At each end of a field robot's side frame a sloping strut meets a level bar, and this part joins them on their outer faces, which are flush. Both are 30 mm wide. With the bar's first hole as datum, x toward the frame's end and z up, the bar's M6 through-holes are at x = 0, 25 and 50 mm. The strut rises at 30° toward the end, with holes at (5.2, −71.5), (30.3, −57) and (55.4, −42.5). The same screws run on into a tapped plate on the inner faces. When a wheel is pushed sideways, this part takes 3.3 kN up or down in its own plane, from the bar's holes to the strut's. The frame ends at x = 95 mm, and the part may not pass it. The robots work outdoors and use 80 of these a year.

The force enters through the bar's three holes and leaves through the strut's three, so the part is two arms joined at the frame's end. I cut it by laser from 5 mm 5052 sheet. All the holes are 6.6 mm clearance holes, so nothing is machined afterwards.

The arms follow the bar and the strut at their full 30 mm width. The notch between them ends in a 12 mm radius, which leaves a neck 54 mm wide up to the frame's end. There the pull gives 3300 / (5 × 54) = 12 MPa. The neck's middle lies about 40 mm from the middle of the screws, which would add 3300 × 40 / (5 × 54² / 6) = 54 MPa in a straight beam. But the neck bends round the notch's 12 mm radius, and by the curved-beam formula this raises the bending stress at the notch 2.0 times, to about 109 MPa. With the whole force taken through this neck, the sum is about 120 MPa, under the alloy's yield of roughly 190 MPa.

A 6 mm radius would let the notch run deeper, and leave a neck only 38 mm wide with its middle 48 mm from the middle of the screws. The tighter bend would raise the bending stress 2.3 times, to 2.3 × 3300 × 48 / (5 × 38² / 6) = 303 MPa. With 17 MPa of pull that makes about 320 MPa: the notch's edge would yield, and pushes up and down could crack it.

The outer corners are rounded at 20 and 30 mm, as they stick out where people walk.

CAD program (OpenSCAD, mm):

```openscad
// End plate. Drawn with x toward the frame's end and the brief's z along y; the bar's first hole is at (155, 600).

$fn = 96;

CLEAR = 6.6;  // M6 clearance hole, ISO 273 medium
THICK_T = 5;
BIG = 30;
HALF = BIG / 2;
LOWER_Z = 600;
BELLY_Z = LOWER_Z - HALF;
FRAME_TIP_X = 250;
STRUT_ANGLE = 30;
STRUT_Z = 436;
STRUT_SCREWS = [185, 214, 243];
BAR_SCREWS = [155, 180, 205];
END_PLATE_FROM = 143;
eps = 0.01;

// x and z of a point along the rear strut.
function on_strut(station, above = 0) = [
    station * cos(STRUT_ANGLE) - above * sin(STRUT_ANGLE),
    STRUT_Z + station * sin(STRUT_ANGLE) + above * cos(STRUT_ANGLE)
];

// x and z of a point on the strut's upper or lower edge.
function strut_edge(x, side) =
    [x, STRUT_Z + side * HALF / cos(STRUT_ANGLE) + x * tan(STRUT_ANGLE)];

END_PLATE_SCREWS = concat(
    [for (x = BAR_SCREWS) [x, LOWER_Z]],
    [for (s = STRUT_SCREWS) on_strut(s)]
);

function unit(v) = v / norm(v);
function turned(v, a) = [v.x * cos(a) - v.y * sin(a), v.x * sin(a) + v.y * cos(a)];

// Points of the arc that rounds corner p between its neighbours.
function corner_arc(before, p, after, radius) =
    let (
        u = unit(p - before),
        v = unit(after - p),
        turn = atan2(u.x * v.y - u.y * v.x, u * v),
        start = p - u * radius * tan(abs(turn) / 2),
        spoke = turned(u, -sign(turn) * 90) * radius,
        centre = start - spoke,
        steps = ceil($fn * abs(turn) / 360)
    )
    [for (i = [0:steps]) centre + turned(spoke, turn * i / steps)];

// A profile through corners [[x, y], radius].
module outline(corners) {
    n = len(corners);
    polygon([
        for (i = [0:n - 1])
            each corner_arc(corners[(i + n - 1) % n][0], corners[i][0],
                            corners[(i + 1) % n][0], corners[i][1])
    ]);
}

// Flat sheet on z = 0, with holes of diameter d at centres.
module plate(corners, thickness, d, centres) {
    difference() {
        linear_extrude(thickness) outline(corners);
        for (c = centres)
            translate([c.x, c.y, -eps])
                cylinder(d = d, h = thickness + 2 * eps);
    }
}

arm = STRUT_SCREWS[0] - 13;
top = LOWER_Z + HALF;
radius = 20;
crotch = (BELLY_Z - strut_edge(0, 1).y) / tan(STRUT_ANGLE);

end_plate_outline = [
    [[END_PLATE_FROM, top], 2],
    [[END_PLATE_FROM, BELLY_Z], 2],
    // the notch's 12 mm radius keeps the neck wide and its bend gentle; at 6 mm its edge would yield
    [[crotch, BELLY_Z], 12],
    [on_strut(arm, HALF), 2],
    [on_strut(arm, -HALF), 2],
    [strut_edge(FRAME_TIP_X, -1), 1.5 * radius],
    [[FRAME_TIP_X, top], radius]
];

plate(end_plate_outline, THICK_T, CLEAR, END_PLATE_SCREWS);
```
